Each camera on our rover sits in a round pod behind a dark glass filter. Design the ring that holds the glass on the front; eight a year.

From the pod's front shoulder, which is 44 mm across, a neck runs 6 mm forward: first a relief groove 1.5 mm wide and 0.6 mm deep, then a male thread M42 × 0.75 to the pod's end. The pod's mouth inside it is 38 mm. The glass is 40 mm across and 2 mm thick, and must not touch the pod's end. The lens is 16 mm across and its front stands 4 mm ahead of the shoulder; nothing may shade it within 50° of its axis.

The ring comes off by hand so that the lens can be focused, and the glass should come away with it. Expect dust and fingers, no real load.

To let the glass leave with the ring, it is bonded in from behind, against a 1.5 mm lip with a 38 mm opening. That gives a 1 mm glue land all round. The seat behind the lip is 41.25 mm wide, so adhesive also fills about 0.6 mm round the glass's edge.

The thread is 6.5 mm long and the glass begins there, 0.5 mm in front of the pod's end, so tightening the ring never presses on the glass.

At 45 mm outside, 1.5 mm of wall is left over the thread and the ring stands 0.5 mm proud of the pod for the fingers. The whole ring is 10 mm long. The lip's front edge is chamfered 1 mm: from the lens's rim to that edge is 12 mm out over 6 mm forward, or 63°, clear of the 50° asked.

It is turned from hollow 6061 bar and anodised. The outer front edge has a 2 mm radius.

The part in OpenSCAD (millimetres):

```openscad
// Pod bezel.

$fn = 96;

EDGE = 0.3;
BEZEL_THREAD = 42;
FINE = 0.75;
BEZEL_D = 45;
BEZEL_L = 10;
BEZEL_LIP = 1.5;
APERTURE = 38;
THREAD_L = 6.5;
ROUND = 2;
BEVEL = 1;

core = (BEZEL_THREAD - FINE) / 2;
seat = BEZEL_L - BEZEL_LIP;

// (radius, z) corners of a turned piece.
module half_section() {
    polygon(concat(
        [
            [BEZEL_THREAD / 2, 0],
            [BEZEL_D / 2 - EDGE, 0],
            [BEZEL_D / 2, EDGE]
        ],
        [for (a = [0:5:90])
            [BEZEL_D / 2 - ROUND + ROUND * cos(a), BEZEL_L - ROUND + ROUND * sin(a)]],
        [
            [APERTURE / 2 + BEVEL, BEZEL_L],
            [APERTURE / 2, BEZEL_L - BEVEL],
            [APERTURE / 2, seat],
            [core, seat],
            [core, THREAD_L],
            [BEZEL_THREAD / 2, THREAD_L]
        ]
    ));
}

module bezel() {
    rotate_extrude() half_section();
}

bezel();
```
